Four of these carry a palm-sized quadcopter's rotors: 1.2 million a year. Datum: pivot axis at ground level, x outward, z up, millimetres. The arm turns 122° between a floor at z 12.5 and a roof at 19.5, inside a lobe of 4.2 inner and 5.2 outer radius, on journals of 5.0 (up to z 15.2) and 4.9 (above 17.9). A sprung nose behind the pivot, 1.4 wide with 30° flanks, z 18.8 and up, must click at both ends, where the flanks of the lobe's opening stop a beam 4.2 wide. At x 15.5 sits a motor, 6.0 × 15, front face at z 23.3, thrust upward; its two 0.5 leads go to the pivot. A foot enters below it: 6.1 spigot to z 8.2, side barbs 1.3 wide at z 7.2, a 1.9 wide tongue that rises into the arm at x 10 to 11, to z 14.1. A guard's collar, 8.25 bore, z 7.2 to 12.3, slides up round the motor's housing. It has an outboard key 1.3 wide to z 13.2, and inboard barbs 4.3 apart at z 13.2. Loads at the motor: 10 N sideways, 15 N up. No glue; at most two mould slides.

Root, beam and motor pod are one ABS moulding.

The root is a sleeve of 4 mm radius and 5.1 mm bore, so its wall is 1.4 mm. It stays a closed ring above the wires' mouth at z = 17.2. Two notches in its rim take the nose; the open one runs down and flares, so the nose slides in at assembly.

The beam is 4.2 × 6.8 mm, open below as a wire channel, with 1.1 mm sides. A 15 N landing gives about 8 MPa at the lobe's edge, 155 N·mm × 3.7/73 mm⁴.

Thrust lifts the motor, so the pod closes over it with a 1.1 mm ring and loads from below. A 5.95 mm seat, 2.8 mm long, grips the can, and four ribs steady it lower down. Four windows bare its top.

Two side slots with sills catch the foot's barbs; they need the two slides. An outer slot takes the guard's key, and 0.5 mm pips on the beam hold its barbs. A small clip on the pod's outer side stays empty.

The part in build123d (millimetres):

```python
"""Arm."""

import functools
from math import cos, radians, tan
from build123d import *

ARM_LENGTH = 15.5  # pivot to rotor
FOLD = 122  # swing from open to folded, anticlockwise from above
WALL = 1.0
STOUT_WALL = 1.1  # of the arms, feet and battery, which take the knocks
DRAFT = 1
FINE_DRAFT = 0.5
SHUT_OFF = 3  # lean of a window's edge, along which the halves of the mould shut on each other
PLAY = 0.1  # on each side of a moulded running or glued fit
GRIP = 0.05  # on the diameter of a light press that only locates
LEAD_IN = 0.3
BELLY_Z = 11.5
FLOOR_Z = BELLY_Z + WALL
ARM_Z0, ARM_Z1, ARM_W = FLOOR_Z + PLAY, 19.4, 4.2
ROOT_R = 4
ROOT_BORE_R = 2.55  # the root is a sleeve that turns on a journal of each shell
CHANNEL_W, CHANNEL_MOUTH_Z, CHANNEL_ARCH = ARM_W - 2 * STOUT_WALL, 17.2, 0.7  # the sleeve is a closed ring above the channel's mouth
DETENT_DEEP = 0.45
DETENT_Z = 18.8
DETENT_RAMP = 30
DETENT_TIP_R = 0.5
DETENT_PRELOAD = 0.3  # the nose is drawn this far into one flank of its notch: it takes up the pivot's play and holds the arm on its stop
NOTCH_DEEP, NOTCH_FLOOR_W, NOTCH_FLARE, NOTCH_FLARE_H = 0.35, 0.55, 1.1, 2
MOTOR_D = 6
MOTOR_Z = 23.3
POD_R, POD_Z0, POD_Z1 = 4.15, 6.2, MOTOR_Z + STOUT_WALL
POD_BORE_R, POD_SEAT_L = (MOTOR_D - GRIP) / 2, 2.8  # the parallel seat at the top of the drafted bore
POD_RIB_W, POD_RIB_Z = 0.6, 8.6  # four ribs carry the seat down the bore
POD_WINDOW_Z, POD_FINGER_W, POD_EYE_D = 20.1, 2.1, 3.6  # the fingers at their roots
POD_SLOT_W, POD_SLOT_Z = 1.5, 13.2
SILL_Z, SILL_R = 7, 3.9  # a sill across the foot of each side slot takes the foot's barbs
CLIP_R, CLIP_W, CLIP_Z0, CLIP_Z1 = 5.6, 4.8, 14.5, 19
CLIP_WINDOW_W, CLIP_WINDOW_Z, CLIP_GAP, CLIP_GAP_Z = 2.4, 17, 0.6, 18.1
CLIP_LEDGE, CLIP_LEDGE_H = 0.3, 0.7  # over the clip's window
FLANGE_R = 5.5
PIP_OUT, PIP_L, PIP_LAND, PIP_RAMP = 0.5, 1.6, 0.2, 0.3  # on each flank of the beam; the guard's barbs snap over them
SLOT_FLARE = 0.4
ON_BASE = (Align.CENTER, Align.CENTER, Align.MIN)
FROM_AXIS = (Align.MIN, Align.CENTER, Align.MIN)
TALL = 40  # for cuts that run right through


def lean(height, angle=DRAFT):
    return height * tan(radians(angle))


def level(z):
    return Plane.XY.offset(z)


def top_edges(shape):
    return max(shape.faces(), key=lambda face: face.center().Z).edges()


def root_bore(z):
    """Radius of the drafted bore in an arm's root."""
    return ROOT_BORE_R + lean(ARM_Z1 - z, FINE_DRAFT)


DETENT_TOP_R = ROOT_R - lean(ARM_Z1 - ARM_Z0, FINE_DRAFT)  # the root's radius where the nose rides on it
DETENT_POINT = DETENT_TOP_R - DETENT_DEEP - DETENT_TIP_R * (1 / cos(radians(DETENT_RAMP)) - 1)  # where the nose's flanks would meet


def notch_plan(z, angle, side, flare=0):
    """A notch in the root at an angle, in the arm's frame. The nose presses on the flank at this side; the other flank stands clear."""
    floor, out = DETENT_TOP_R - NOTCH_DEEP, ROOT_R + PLAY
    near, far = ((r - DETENT_POINT - DETENT_PRELOAD) / tan(radians(DETENT_RAMP)) for r in (floor, out))
    with BuildSketch(level(z).rotated((0, 0, angle))) as notch:
        Polygon((floor, side * (near + flare)), (out, side * (far + flare)), (out, -side * (far + NOTCH_FLOOR_W)), (floor, -side * (near + NOTCH_FLOOR_W)), align=None)
    return notch.sketch


def clip_plan(z):
    """The empty clip on the pod's outer side, in the arm's frame."""
    with BuildSketch(level(z)) as plan:
        with Locations((ARM_LENGTH, 0)):
            Circle(CLIP_R)
            Rectangle(TALL, CLIP_W, align=(Align.MIN, Align.CENTER), mode=Mode.INTERSECT)
    return plan.sketch


def clip_window():
    """Under the clip's ledge; it widens down to the beam's lower edge."""
    with BuildPart() as window:
        with BuildSketch(level(CLIP_WINDOW_Z)):
            with Locations((ARM_LENGTH, 0)):
                Rectangle(CLIP_R + CLIP_LEDGE, CLIP_WINDOW_W, align=(Align.MIN, Align.CENTER))
        extrude(amount=ARM_Z0 - CLIP_WINDOW_Z, taper=-SHUT_OFF)
    return window.part


@functools.cache
def arm_skin():
    """The outside of an arm: root, beam and motor pod."""
    with BuildPart() as skin:
        with Locations((0, 0, ARM_Z0)):
            Cone(ROOT_R, DETENT_TOP_R, ARM_Z1 - ARM_Z0, align=ON_BASE)
        # the root's edges clear the lobe's rounded inside corners
        chamfer(skin.edges().sort_by(Axis.Z)[0], LEAD_IN)
        chamfer(skin.edges().sort_by(Axis.Z)[-1], PLAY)
        with BuildSketch(level(ARM_Z0)):
            Rectangle(ARM_LENGTH, ARM_W, align=(Align.MIN, Align.CENTER))
        extrude(amount=ARM_Z1 - ARM_Z0, taper=FINE_DRAFT)
        with BuildPart() as pod:
            with Locations((ARM_LENGTH, 0, ARM_Z0)):
                Cone(POD_R, POD_R - lean(POD_Z1 - ARM_Z0, FINE_DRAFT), POD_Z1 - ARM_Z0, align=ON_BASE)
            fillet(top_edges(pod), 0.6)
            with Locations((ARM_LENGTH, 0, POD_Z0)):
                Cone(POD_R - lean(ARM_Z0 - POD_Z0, FINE_DRAFT), POD_R, ARM_Z0 - POD_Z0, align=ON_BASE)
            # four windows leave four fingers and a ring over the motor
            with BuildSketch(level(POD_WINDOW_Z)):
                with Locations((ARM_LENGTH, 0)):
                    Circle(CLIP_R)
                    Circle(POD_BORE_R, mode=Mode.SUBTRACT)
                    Rectangle(TALL, POD_FINGER_W, mode=Mode.SUBTRACT)
                    Rectangle(POD_FINGER_W, TALL, mode=Mode.SUBTRACT)
            extrude(amount=POD_Z1 - POD_WINDOW_Z + 1, taper=-SHUT_OFF, mode=Mode.SUBTRACT)
        with BuildPart():
            extrude(clip_plan(CLIP_Z0), amount=CLIP_Z1 - CLIP_Z0, taper=FINE_DRAFT)
            with Locations((ARM_LENGTH, 0, CLIP_WINDOW_Z)):
                Box(CLIP_R + CLIP_LEDGE, CLIP_WINDOW_W, CLIP_LEDGE_H, align=FROM_AXIS)
            with Locations((ARM_LENGTH, 0, CLIP_GAP_Z)):
                Cylinder(POD_R + CLIP_GAP - PLAY, TALL, align=ON_BASE, mode=Mode.SUBTRACT)
            add(clip_window(), mode=Mode.SUBTRACT)
        # detent notches: the open one runs down the root, so that the nose slides in
        for angle, side, z, draft in ((180, -1, ARM_Z0 + NOTCH_FLARE_H, FINE_DRAFT), (180 - FOLD, 1, DETENT_Z - 3 * PLAY, 0)):
            extrude(notch_plan(z, angle, side), amount=ARM_Z1 - z, dir=(0, 0, 1), taper=-draft, mode=Mode.SUBTRACT)
        # pips that hold the guard
        with BuildSketch(Plane.YZ.offset(ARM_LENGTH - FLANGE_R + LEAD_IN)):
            flank = [(ARM_W / 2 + PIP_OUT, ARM_Z0), (ARM_W / 2 + PIP_OUT, ARM_Z0 + PIP_LAND), (ARM_W / 2 - PLAY / 2, ARM_Z0 + PIP_LAND + PIP_RAMP)]
            Polygon(*flank, *[(-y, z) for y, z in reversed(flank)], align=None)
        extrude(amount=PIP_L + LEAD_IN)
    return skin.part


def pod_bore(z):
    """Radius of the pod's drafted bore."""
    return POD_BORE_R + lean(MOTOR_Z - POD_SEAT_L - z, FINE_DRAFT)


def side_slots():
    """The skirt's two side slots, in the arm's frame; each is shallow at its foot, where the sill crosses it."""
    with BuildPart() as slots:
        with Locations((ARM_LENGTH, 0, POD_Z0)):
            Box(POD_SLOT_W, 2 * CLIP_R, POD_SLOT_Z - POD_Z0, align=ON_BASE)
            Box(POD_SLOT_W, 2 * SILL_R, SILL_Z - POD_Z0, align=ON_BASE, mode=Mode.SUBTRACT)
    return slots.part


def pod_rib():
    back = POD_BORE_R + LEAD_IN
    with BuildPart() as rib:
        with BuildSketch(Plane.XZ):
            Polygon((back, POD_RIB_Z), (POD_BORE_R, POD_RIB_Z + WALL), (POD_BORE_R, POD_WINDOW_Z), (back, POD_WINDOW_Z), align=None)
        extrude(amount=POD_RIB_W / 2, both=True)
    return rib.part


with BuildPart() as arm:
    add(arm_skin())
    # the root's bore, with a lead-in for the upper journal
    with BuildSketch(Plane.XZ):
        Polygon((0, ARM_Z0), (root_bore(ARM_Z0), ARM_Z0), (root_bore(ARM_Z1 - 2 * PLAY), ARM_Z1 - 2 * PLAY), (ROOT_BORE_R + 2 * PLAY, ARM_Z1), (0, ARM_Z1), align=None)
    revolve(axis=Axis.Z, mode=Mode.SUBTRACT)
    # wire channel, and its arched mouth in the root
    for start, top in ((ROOT_R, ARM_Z1 - WALL), (0, CHANNEL_MOUTH_Z)):
        with BuildSketch(Plane.YZ.offset(start).shift_origin((start, 0, ARM_Z0))) as channel:
            Trapezoid(CHANNEL_W, top - ARM_Z0, 90 - FINE_DRAFT, align=(Align.CENTER, Align.MIN))
            fillet(channel.vertices().group_by(Axis.Y)[-1], CHANNEL_ARCH)
        extrude(amount=ARM_LENGTH - start, mode=Mode.SUBTRACT)
    # the open notch flares at its mouth: as the lower shell goes on, the nose turns the arm to its stop
    loft([notch_plan(ARM_Z0, 180, -1, NOTCH_FLARE), notch_plan(ARM_Z0 + NOTCH_FLARE_H, 180, -1)], ruled=True, mode=Mode.SUBTRACT)
    # motor seat, with a lead-in below and the shaft's eye above
    with BuildSketch(Plane.XZ.shift_origin((ARM_LENGTH, 0, 0))):
        Polygon((0, POD_Z0), (pod_bore(POD_Z0) + LEAD_IN, POD_Z0), (pod_bore(POD_Z0 + LEAD_IN), POD_Z0 + LEAD_IN), (POD_BORE_R, MOTOR_Z - POD_SEAT_L), (POD_BORE_R, MOTOR_Z),
                (POD_EYE_D / 2, MOTOR_Z), (POD_EYE_D / 2, POD_Z1), (0, POD_Z1), align=None)
    revolve(axis=Axis((ARM_LENGTH, 0, 0), (0, 0, 1)), mode=Mode.SUBTRACT)
    with Locations((ARM_LENGTH, 0)), PolarLocations(0, 4, 45):
        add(pod_rib())
    # slots in the skirt: two for the foot's barbs, a flared one for the guard's key, and a wide one for the leads
    add(side_slots(), mode=Mode.SUBTRACT)
    with BuildSketch(Plane.YZ.offset(ARM_LENGTH)):
        flank = [(POD_SLOT_W / 2 + SLOT_FLARE, POD_Z0), (POD_SLOT_W / 2, POD_Z0 + 2 * SLOT_FLARE), (POD_SLOT_W / 2 - lean(POD_SLOT_Z - POD_Z0, FINE_DRAFT), POD_SLOT_Z)]
        Polygon(*flank, *[(-y, z) for y, z in reversed(flank)], align=None)
    extrude(amount=CLIP_R, mode=Mode.SUBTRACT)
    with BuildSketch(level(ARM_Z0)):
        with Locations((ARM_LENGTH, 0)):
            Rectangle(CLIP_R, CHANNEL_W, align=(Align.MAX, Align.CENTER))
    extrude(amount=POD_Z0 - ARM_Z0, taper=-FINE_DRAFT, mode=Mode.SUBTRACT)

result = arm.part
```
